This is a see-through guard pane at the upper left rear of a robot enclosure. It stands in a frame of aluminium profile whose inner faces are 580 mm apart in width and 775 mm in height. Each face has a slot 8.2 mm wide and 12.3 mm deep. The pane is lowered in from above before the top member goes on, and nothing else holds it.

It must stay in its slots when somebody leans on it with 300 N, and must not shatter if the robot throws a part. The hall is between 10 and 35 °C; assembly is at about 20 °C. We build 40 enclosures a year, with one such pane each.

Polycarbonate survives a knock that would break acrylic or glass. I take 8 mm sheet, the thickest that suits the slot, and rout it to 603 × 798.8 mm.

That leaves 0.8 mm at each side and 0.8 mm at the top. From 20 to 35 °C the pane outgrows the aluminium by about 42 × 10⁻⁶ × 799 × 15 = 0.5 mm in height, so it does not jam.

With 300 N in the middle it bows by roughly 14 mm. Its edges draw in by less than 1 mm, and they sit 11.5 mm deep.

Sheet thickness varies, and 8 mm in an 8.2 mm slot is too close. The router therefore skims 0.3 mm off one face along a 14 mm rim. The rim is 7.7 mm thick and ends about 2 mm outside the slot.

The model, in CadQuery:

```python
"""High pane."""

import cadquery as cq

DEPTH = 900
TUBE = 40
PAD_T = 10
PAD_Z = 90
CABINET_Z, CABINET_H = PAD_Z + PAD_T, 700
CABINET_TOP = CABINET_Z + CABINET_H
BAY_D = DEPTH - 2 * TUBE
TABLE_T = 15
TABLE_Z = CABINET_TOP + TABLE_T
GUARD_H = 1010
GUARD_TOP = TABLE_Z + GUARD_H
SLOT_FLOOR = 7.7
MULLION_Y = -190
MID_RAIL_Z = 990
REAR_BAY = BAY_D / 2 - MULLION_Y - TUBE / 2
PANE_T, PANE_PLAY, PANE_RIM, PANE_SKIM = 8, 0.8, 14, 0.3  # the rim is skimmed, so that thick sheet enters the slot too
PANE_IN = TUBE / 2 - SLOT_FLOOR - PANE_PLAY
HIGH_PANE_H = GUARD_TOP - MID_RAIL_Z - TUBE / 2 - 2 * SLOT_FLOOR - PANE_PLAY


def slab(size, radius, z0, z1, at=(0, 0)):
    """A rectangle with round corners, from z0 to z1."""
    return (
        cq.Workplane("XY", origin=(at[0], at[1], z0))
        .rect(size[0], size[1])
        .extrude(z1 - z0)
        .edges("|Z")
        .fillet(radius)
    )


bay = REAR_BAY
height = HIGH_PANE_H

glass = slab((bay + 2 * PANE_IN, height), 2, -PANE_T / 2, PANE_T / 2 - PANE_SKIM, (0, height / 2)).union(
    slab((bay + 2 * (PANE_IN - PANE_RIM), height - 2 * PANE_RIM), 2, 0, PANE_T / 2, (0, height / 2))
)

result = glass
```
